- Closes a servo's underside, fixes it to the robot link behind, and cools its motor and driver chip.
- Origin on the output axis (z), x forward, mm. The case spans x −30 to 10, y ±10, and opens at z −13.2.
- M2 × 30 screws at x −27.5 and 7.5, y ±7.5, threaded from z 7 to 14. Round those at (−27.5, −7.5) and (7.5, 7.5) the case has Ø3.2 pilots that stand out 1.
- Link plate at x −30: M3 screws in Ø6 spigots at y ±16.6, z 0, which clamp 7.5 of thickness.
- Pivot bearing 4 × 8 × 3 on the axis. The link ahead has a leg that swings below z −20.5.
- That leg's straight edges run 7 from the axis, their normals 94.2° from its centre line; stop it at 100°.
- Circuit board, z −14.5 to −13.5, x −22 to 8.3; tab to y 16.3, plug from behind, whose Ø2 lead comes through the link plate at y 15.3, z −10.3. Motor Ø17 at x −19.5.
- Torque 2.9 N m. 160 a year.

Heat rules out a plastic back, so this one is 6061-T6, milled at 160 a year. It is 6.8 mm deep. Under the driver chip a pocket leaves a 3.7 mm gap for a soft pad. Behind the board the metal stays solid up to the board's top face, to take heat from the motor's end.

Two lugs, 7.5 mm thick, rise beside the case to the screws at z 0. The joint's torque pulls on one and presses on the other with 2.9 / 0.0332 = 87 N.

The pivot bearing is pressed into a seat 0.012 mm under size, in a boss of 10.6 mm, and a 0.6 mm lip carries its thrust. The case screws' heads are sunk to z −17.8, which gives about 5 mm of thread.

A heel 1.5 mm high crosses the path of the leg's edge. Its end lands meet that edge flat at 100°, with 2.89 / 0.0113 = about 256 N at full torque. A thin wall guards the board's tab and is open aft for a plug.

The model, in FreeCAD:

```python
"""Servo back."""

import math
import FreeCAD as App
import Part
from FreeCAD import Vector

PRESS = 0.012  # of a bearing in its seat; shoulders carry the thrust
LEAD_IN, CUTTER_R = 0.3, 2.1  # chamfers at fits; inside corners that a 4 mm cutter leaves
SERVO_NOSE, SERVO_TAIL, SERVO_W = 10, 30, 20  # ahead of the axis, behind it, across
CASE_WALL, CASE_R = 1.2, 1
CASE_Z = -13.2
CORNER_IN, CORNER_R = 2.5, 2.2  # case screws from the sides, and their bosses
CORNERS = [(x, y) for x in (CORNER_IN - SERVO_TAIL, SERVO_NOSE - CORNER_IN) for y in (CORNER_IN - SERVO_W / 2, SERVO_W / 2 - CORNER_IN)]
CASE_PILOTS, CASE_PILOT_D, CASE_PILOT_H = [CORNERS[0], CORNERS[3]], 3.2, 1
BOARD_R = 0.6
CONTROLLER_REAR, CONTROLLER_T, CONTROLLER_TOP = -22, 1, -13.5  # it lies below the parting, so that the case doesn't pinch its tab
CONTROLLER_Z = CONTROLLER_TOP - CONTROLLER_T
TAB_X = -4
TAB_L = 14
BUS_X = -2
BUS_Y = 13.3
PAD_FRONT = -10
BACK_Z, HEEL_Z, HEEL_X = -20, -21.5, -13
POCKET_Z, POCKET_R, PAD_Z, PAD_R = -16.4, 1.1, -18.2, 2.6
POCKET_REAR = CONTROLLER_REAR - 0.5  # behind it the back stays solid, under the motor's end
LEDGE_AT = (1, -7.3)
WELL_Z, WELL_R, PIVOT_BOSS_D = -18.8, 1.6, 10.6  # the pocket is deeper round the pivot's boss
SCREW_SEAT_Z, SCREW_NOTCH_R = -17.8, 2.3
HEEL_HALF = SERVO_W / 2 - CORNER_IN - SCREW_NOTCH_R
STOP_ANGLE, STOP_LAND = 100, 1.5  # from straight to where the pivot leg meets the heel, buffered by the links' rubber covers and with the cables across the joint still slack; width of the land
PILOT_SEAT_D, PILOT_SEAT_Z = CASE_PILOT_D + 0.1, CASE_Z - CASE_PILOT_H - 0.2
LUG_H, LUG_PLAY, LUG_KNEE, LUG_FOOT = 7.5, 0.1, 19, 12.5
GUARD_L, GUARD_Y, GUARD_T, GUARD_Z, GUARD_CHAMFER, TAB_PLAY = 17, 17.8, 1.2, (-17.2, -9.5), 1.5, 0.3
PIN_POCKET = (5.3, 5.3, -16)  # under the connector's legs: length, width, floor
CHANNEL_W = 4  # the open channel in the lug's flank
PIVOT_BEARING = (4, 8, 3)
PIVOT_LIP_D = 6.6
POST_D = 13
POST_Y = 16.6
LUG_HOLES = [(POST_Y, 0), (-POST_Y, 0)]
DOWEL_D = 6
OCTAGON = 46
LEG_R = 7
LEG_KNEE = 34
LEG_HALF = OCTAGON / 2 * math.tan(math.radians(22.5))
WINDOW_AT = (10.3, 15.3)
CLEAR = {2: 2.2, 3: 3.4}
TAP_GATE = (WINDOW_AT[1], -WINDOW_AT[0])


def across(shape):
    """Turns a shape drawn in x and y so that it lies in y and z, with its height along the spine."""
    return shape.rotated(Vector(0, 0, 0), Vector(1, 1, 1), 120)


def plate(corners, z0, z1):
    """A plate from z0 to z1 with the corners (x, y, radius)."""
    points = [Vector(x, y, z0) for x, y, r in corners]
    count = len(points)
    bends = []
    for i, p in enumerate(points):
        r = corners[i][2]
        if r:
            a = (points[i - 1] - p).normalize()
            b = (points[(i + 1) % count] - p).normalize()
            turn = a.getAngle(b) / 2
            reach = r / math.tan(turn)
            middle = p + (a + b).normalize() * (r / math.sin(turn) - r)
            bends.append((p + a * reach, middle, p + b * reach))
        else:
            bends.append((p, None, p))
    edges = []
    for i, (start, middle, end) in enumerate(bends):
        if middle is not None:
            edges.append(Part.Arc(start, middle, end).toShape())
        edges.append(Part.LineSegment(end, bends[(i + 1) % count][0]).toShape())
    return Part.Face(Part.Wire(edges)).extrude(Vector(0, 0, z1 - z0))


def rounded_block(x, y, length, width, r, z0, z1):
    """A block centred on (x, y), with its upright edges rounded."""
    a, b = length / 2, width / 2
    return plate([(x - a, y - b, r), (x + a, y - b, r), (x + a, y + b, r), (x - a, y + b, r)], z0, z1)


def slot(x0, x1, y, r, z0, z1):
    """A slot along x, from the centre of one round end to that of the other."""
    wire = Part.Wire([
        Part.LineSegment(Vector(x0, y - r, z0), Vector(x1, y - r, z0)).toShape(),
        Part.Arc(Vector(x1, y - r, z0), Vector(x1 + r, y, z0), Vector(x1, y + r, z0)).toShape(),
        Part.LineSegment(Vector(x1, y + r, z0), Vector(x0, y + r, z0)).toShape(),
        Part.Arc(Vector(x0, y + r, z0), Vector(x0 - r, y, z0), Vector(x0, y - r, z0)).toShape(),
    ])
    return Part.Face(wire).extrude(Vector(0, 0, z1 - z0))


def rods(points, d, z0, z1):
    """Cylinders along z."""
    return [Part.makeCylinder(d / 2, z1 - z0, Vector(x, y, z0)) for x, y in points]


def bars(points, d, x0, x1):
    """Cylinders along x at (y, z)."""
    return [Part.makeCylinder(d / 2, x1 - x0, Vector(x0, y, z), Vector(1, 0, 0)) for y, z in points]


def tangent_point(radius, point):
    """Where the line from point touches a circle about the origin, on the counterclockwise side."""
    turn = math.atan2(point[1], point[0]) + math.acos(radius / math.hypot(*point))
    return radius * math.cos(turn), radius * math.sin(turn)


def notched(rear, front, half, notch, corner):
    """The corners of a rectangle inside the servo that keeps clear of the case screws by the radius notch."""
    x0, x1, y = CORNERS[0][0] + notch, CORNERS[3][0] - notch, CORNERS[3][1] - notch
    side = [(front, y, corner), (x1, y, notch), (x1, half, corner)]
    if rear < x0:
        side += [(x0, half, corner), (x0, y, notch), (rear, y, corner)]
    else:
        side += [(rear, half, corner)]
    return side + [(x, -y, r) for x, y, r in reversed(side)]


def lug_section(length):
    """Both lugs and the back between them, as seen along the spine."""
    r = POST_D / 2
    knee = math.atan2(CASE_Z, LUG_KNEE - POST_Y) + math.acos(r / math.hypot(CASE_Z, LUG_KNEE - POST_Y))
    touch = (POST_Y + r * math.cos(knee), r * math.sin(knee))

    def at(y, z):
        return Vector(-SERVO_TAIL, y, z)

    inside = SERVO_W / 2 + LUG_PLAY
    under = [touch, (LUG_KNEE, CASE_Z), (LUG_FOOT, BACK_Z), (-LUG_FOOT, BACK_Z), (-LUG_KNEE, CASE_Z), (-touch[0], touch[1])]
    over = [(r - POST_Y, 0), (-inside, CASE_Z), (inside, CASE_Z), (POST_Y - r, 0)]
    edges = Part.makePolygon([at(*p) for p in under]).Edges
    edges.append(Part.Arc(at(*under[-1]), at(-POST_Y, r), at(*over[0])).toShape())
    edges += Part.makePolygon([at(*p) for p in over]).Edges
    edges.append(Part.Arc(at(*over[-1]), at(POST_Y, r), at(*touch)).toShape())
    return Part.Face(Part.Wire(edges)).extrude(Vector(length, 0, 0))


def back_pocket(floor, rear=POCKET_REAR):
    return plate(notched(rear, SERVO_NOSE - CASE_WALL, SERVO_W / 2 - CASE_WALL, CORNER_R, POCKET_R), floor, CASE_Z)


def motor_recess(floor):
    return back_pocket(floor, CASE_WALL - SERVO_TAIL)


def parts_pocket(floor):
    """Room for the parts under the controller: the pocket less the ledge."""
    x, y = LEDGE_AT
    ledge = rounded_block(x + SERVO_W / 2, y - SERVO_W / 2, SERVO_W, SERVO_W, BOARD_R / 2, floor, CASE_Z)
    pocket = back_pocket(floor).cut(ledge)
    edges = []
    for corner in ((x, CASE_WALL - SERVO_W / 2), (CORNERS[2][0] - CORNER_R, y)):
        middle = Vector(corner[0], corner[1], (floor + CASE_Z) / 2)
        edges.append(min(pocket.Edges, key=lambda e: (e.CenterOfMass - middle).Length))
    return pocket.makeFillet(POCKET_R, edges)


def pad_pocket(floor):
    length = PAD_FRONT + WELL_R + PAD_R - POCKET_REAR
    return rounded_block(POCKET_REAR + length / 2, 0, length, SERVO_W - 2 * CASE_WALL, PAD_R, floor, CASE_Z)


def back_well(floor):
    width = SERVO_W - 2 * CASE_WALL
    well = Part.makeBox(LEDGE_AT[0] - PAD_FRONT, width, CASE_Z - floor, Vector(PAD_FRONT, -width / 2, floor))
    well = well.cut(Part.makeCylinder(PIVOT_BOSS_D / 2, CASE_Z - floor, Vector(0, 0, floor)))
    return well.makeFillet(WELL_R, [e for e in well.Edges if e.BoundBox.ZLength > 1])


def back_plan():
    """The corners of the back with its lugs and the connector's guard, as seen along the axis."""
    half, lug, reach = SERVO_W / 2, LUG_H - SERVO_TAIL, POST_Y + POST_D / 2
    g0, g1 = TAB_X - GUARD_L / 2, TAB_X + GUARD_L / 2
    return [(-SERVO_TAIL, -reach, 0), (lug, -reach, 0), (lug, -half, CUTTER_R), (SERVO_NOSE, -half, CASE_R), (SERVO_NOSE, half, CASE_R),
            (g1, half, CUTTER_R), (g1, GUARD_Y, 0), (g0, GUARD_Y, 0), (g0, half, CUTTER_R), (lug, half, CUTTER_R), (lug, reach, 0), (-SERVO_TAIL, reach, 0)]


def tab_pocket(floor):
    """Room for the controller's tab, open aft for the plug."""
    inside = GUARD_Y - GUARD_T
    x0, x1 = TAB_X - TAB_L / 2 - TAB_PLAY, TAB_X + TAB_L / 2 + TAB_PLAY
    y0 = inside - SERVO_W / 2 - 2
    return plate([(x1, inside, POCKET_R), (TAB_X - TAB_L, inside, POCKET_R), (TAB_X - TAB_L, SERVO_W / 2, POCKET_R),
                  (x0, SERVO_W / 2, 0), (x0, y0, POCKET_R), (x1, y0, POCKET_R)], floor, CASE_Z)


def pin_pocket(floor):
    return rounded_block(BUS_X, BUS_Y, PIN_POCKET[0], PIN_POCKET[1], WELL_R, floor, CASE_Z)


def screw_notches():
    r = SCREW_NOTCH_R
    notches = []
    for x, y in CORNERS:
        if x > 0:
            notches.append(rounded_block(x + r, y + math.copysign(r, y), 4 * r, 4 * r, r, HEEL_Z, SCREW_SEAT_Z))
        else:
            notches.append(slot(x - 2 * r, x, y, r, HEEL_Z, SCREW_SEAT_Z))
    return notches


def heel_outline():
    """The heel ends in a bar across the back, with a land at each end that the pivot leg's edge meets flat."""
    half, (tx, ty) = SERVO_W / 2, tangent_point(LEG_R, (LEG_KNEE, LEG_HALF))
    normal = math.atan2(ty, tx) + math.radians(STOP_ANGLE)
    land = [((LEG_R - y * math.sin(normal)) / math.cos(normal), y, 0) for y in (half - STOP_LAND, half)]
    side = [*land, (HEEL_X, half, 0), (HEEL_X, HEEL_HALF, CUTTER_R), (-SERVO_TAIL, HEEL_HALF, 0)]
    return side + [(x, -y, r) for x, y, r in reversed(side)]


half = SERVO_W / 2
back = plate(back_plan(), BACK_Z, CASE_Z)

# the lugs' flanks
flanks = Part.makeBox(LUG_H + CUTTER_R, 2 * OCTAGON, 2 * OCTAGON, Vector(-SERVO_TAIL, -OCTAGON, -OCTAGON))
back = back.cut(flanks.cut(lug_section(LUG_H + CUTTER_R)))
back = back.fuse(lug_section(LUG_H)).removeSplitter()
back = back.fuse(plate(heel_outline(), HEEL_Z, BACK_Z)).removeSplitter()

# the guard's wall
wall = Part.makeBox(GUARD_L, GUARD_T, GUARD_Z[1] - CASE_Z, Vector(TAB_X - GUARD_L / 2, GUARD_Y - GUARD_T, CASE_Z))
back = back.fuse(wall).removeSplitter()

# and its underside
underside = [(half, BACK_Z, 0), (GUARD_Y, BACK_Z, 0), (GUARD_Y, GUARD_Z[0] + GUARD_CHAMFER, 0), (GUARD_Y - GUARD_CHAMFER, GUARD_Z[0], 0), (half, GUARD_Z[0], 0)]
reach = GUARD_L / 2 + CUTTER_R
back = back.cut(across(plate(underside, TAB_X - reach, TAB_X + reach))).removeSplitter()

for room in (motor_recess(CONTROLLER_TOP), back_pocket(CONTROLLER_Z), tab_pocket(CONTROLLER_Z), parts_pocket(POCKET_Z), pad_pocket(PAD_Z),
             back_well(WELL_Z), pin_pocket(PIN_POCKET[2])):
    back = back.cut(room).removeSplitter()

# seat of the 4 x 8 x 3 bearing
back = back.cut(Part.makeCylinder((PIVOT_BEARING[1] - PRESS) / 2, PIVOT_BEARING[2], Vector(0, 0, POCKET_Z - PIVOT_BEARING[2])))
sink_r = PIVOT_BEARING[1] / 2 + LEAD_IN
sink_h = sink_r - PIVOT_LIP_D / 2
back = back.cut(Part.makeCone(PIVOT_LIP_D / 2, sink_r, sink_h, Vector(0, 0, POCKET_Z - sink_h)))

back = back.cut(rods([(0, 0)], PIVOT_LIP_D, HEEL_Z, POCKET_Z))
back = back.cut(rods(CORNERS, CLEAR[2], HEEL_Z, CASE_Z))
back = back.cut(rods(CASE_PILOTS, PILOT_SEAT_D, PILOT_SEAT_Z, CASE_Z))
back = back.cut(screw_notches())
back = back.cut(bars(LUG_HOLES, DOWEL_D, -SERVO_TAIL, 0))

# harness channel in one lug's flank
channel = slot(TAP_GATE[0], TAP_GATE[0] + 2 * CHANNEL_W, TAP_GATE[1], CHANNEL_W / 2, -SERVO_TAIL, LUG_H - SERVO_TAIL)
back = back.cut(across(channel))

result = back.removeSplitter()
Part.show(result)
```
